A low driverless carrier has a cross wall between its battery bay and each drive bay. Positions are x from the vehicle's centreline and z from the floor, in mm.

1. Join the side rails, 40 x 40 tubes with outer faces at x ±498: the lower at z 32 to 72, the upper at z 268 to 308. Equipment bearers, also 40 x 40 tubes at z 32 to 72, end on both faces.
2. Hold a 300 wide spring bracket by four M10 screws at x 50, 130, 210 and 290, z 185. It pulls up with 1.23 kN, 40 mm off the wall's face.
3. Carry the top covers, underside at z 348, by M5 screws from above at x ±100 and ±300; and the side skins, underside at z 308, by M5 at x ±435.
4. Hold battery retainers by M6 screws at x ±132 and ±168, z 322, and a partition by M5 at x -52, z 110 and 260.
5. Pass a cable harness within x -395 to -85, z 195 to 282, and two cables at x 390: one of 10 mm at z 260 and one of 4 mm at z 276.
6. 120 a year.

One flat plate can join four rails and take every screw, so I laser-cut it from 10 mm S355 and weld it in. The threads are drilled in a jig afterwards, when the weld has stopped pulling.

The screws set the thickness. 10 mm gives the M10 a thread as long as its diameter, and leaves 2.5 mm beside the M5 holes tapped into the top edges. Strength doesn't decide: the bracket's 1,230 N x 40 mm twists the strip, 95 mm high, between the windows above and below it. The strip's nearer end takes 28 of the 49 N m, which is about 10 MPa in shear.

The corners are notched round the rails. A narrower crown, 780 mm wide, rises to the covers, and its shoulders carry the side skins. A 330 x 100 window passes the harness and a 400 x 40 one the two cables. Two lower windows take out about 3.4 kg. All have 15 mm corners, so that edging strip can follow them.

CAD program (build123d, mm):

```python
"""Bulkhead."""

from build123d import *

WIDTH = 1000
LEDGE_Z = 310
PLINTH_Z = 350
SKIN = 2
COVER_SCREW_XS = (-300, -100, 100, 300)
FLANGE_SCREW_X = 435  # outside the covers, so that a side skin comes off by itself
TUBE = 40
FRAME_Z = 32
BULKHEAD_T = 10
BULKHEAD_CROWN = 390
BULKHEAD_WINDOWS = [(-400, -70, 90, 145), (-400, -70, 185, 285), (0, 400, 245, 285)]  # x from, to, z from, to
WHEEL_WINDOWS = {"middle": (0, 400, 85, 150), "end": (30, 310, 85, 145)}
WINDOW_R = 15
UNIT_X = 170
L_PLATE_BOLT_Z = 185
L_PLATE_BOLT_XS = {"middle": (-120, -40, 40, 120), "end": (-66, -22, 22, 66)}
RETAINER_XS = (-150, 150)
RETAINER_SCREWS = (36, 322)
BAY_WALL_SCREWS = (-52, (110, 260))
PITCH = {3: 0.5, 4: 0.7, 5: 0.8, 6: 1, 8: 1.25, 10: 1.5, 12: 1.75, 16: 2}
CORE = {3: 2.5, 4: 3.3, 5: 4.2, 6: 5, 8: 6.8, 10: 8.5, 12: 10.2, 16: 14}
SIDE_X = WIDTH / 2
INNER_X = SIDE_X - SKIN
FLOOR_Z, SHOULDER_Z, CROWN_Z = FRAME_Z + TUBE, LEDGE_Z - SKIN, PLINTH_Z - SKIN
X, Y, Z = Vector(1, 0, 0), Vector(0, 1, 0), Vector(0, 0, 1)
UNDER = (Align.CENTER, Align.CENTER, Align.MAX)
CUT = Mode.SUBTRACT


def at(x, y, z, up=Z, along=None):
    """A place whose own z points up and whose own x points along; on a wall, its own y is upright."""
    up = Vector(up).normalized()
    return Location(Plane((x, y, z), x_dir=along or (X if abs(up.Z) > 0.9 else Z.cross(up)), z_dir=up))


def each(outer, inner):
    return [a * b for a in outer for b in inner]


def pair_of(dx, z=0):
    return [Pos(x * dx / 2, 0, z) for x in (-1, 1)]


def holes(places, d, depth):
    with Locations(*places):
        Cylinder(d / 2, depth, align=UNDER, mode=CUT)


def blind_taps(places, m, depth):
    holes(places, m, depth)
    holes(places, CORE[m], depth + 3 * PITCH[m])


def bulkhead_plate(kind):
    """Drawn lying: its own y is the height above the floor."""
    rail_x, end_x = INNER_X - TUBE, INNER_X - SKIN
    half = [(rail_x, FRAME_Z), (rail_x, FLOOR_Z), (end_x, FLOOR_Z), (end_x, SHOULDER_Z - TUBE), (rail_x, SHOULDER_Z - TUBE), (rail_x, SHOULDER_Z), (BULKHEAD_CROWN, SHOULDER_Z), (BULKHEAD_CROWN, CROWN_Z)]
    with BuildPart() as bulkhead:
        with BuildSketch():
            Polygon(*half, *[(-x, y) for x, y in half[::-1]], align=None)
            for x0, x1, z0, z1 in (*BULKHEAD_WINDOWS, WHEEL_WINDOWS[kind]):
                with Locations(((x0 + x1) / 2, (z0 + z1) / 2)):
                    RectangleRounded(x1 - x0, z1 - z0, WINDOW_R, mode=CUT)
        extrude(amount=BULKHEAD_T)
        holes([Pos(BAY_WALL_SCREWS[0], z, BULKHEAD_T) for z in BAY_WALL_SCREWS[1]], 5, BULKHEAD_T)
        blind_taps([at(x, CROWN_Z, BULKHEAD_T / 2, Y) for x in COVER_SCREW_XS], 5, 11)
        blind_taps([at(x, SHOULDER_Z, BULKHEAD_T / 2, Y) for x in (-FLANGE_SCREW_X, FLANGE_SCREW_X)], 5, 11)
    return bulkhead.part


with BuildPart() as bulkhead:
    add(bulkhead_plate("middle"))
    holes([Pos(UNIT_X + x, L_PLATE_BOLT_Z, BULKHEAD_T) for x in L_PLATE_BOLT_XS["middle"]], 10, BULKHEAD_T)
    holes(each([Pos(x, RETAINER_SCREWS[1], BULKHEAD_T) for x in RETAINER_XS], pair_of(RETAINER_SCREWS[0])), 6, BULKHEAD_T)

result = bulkhead.part
```
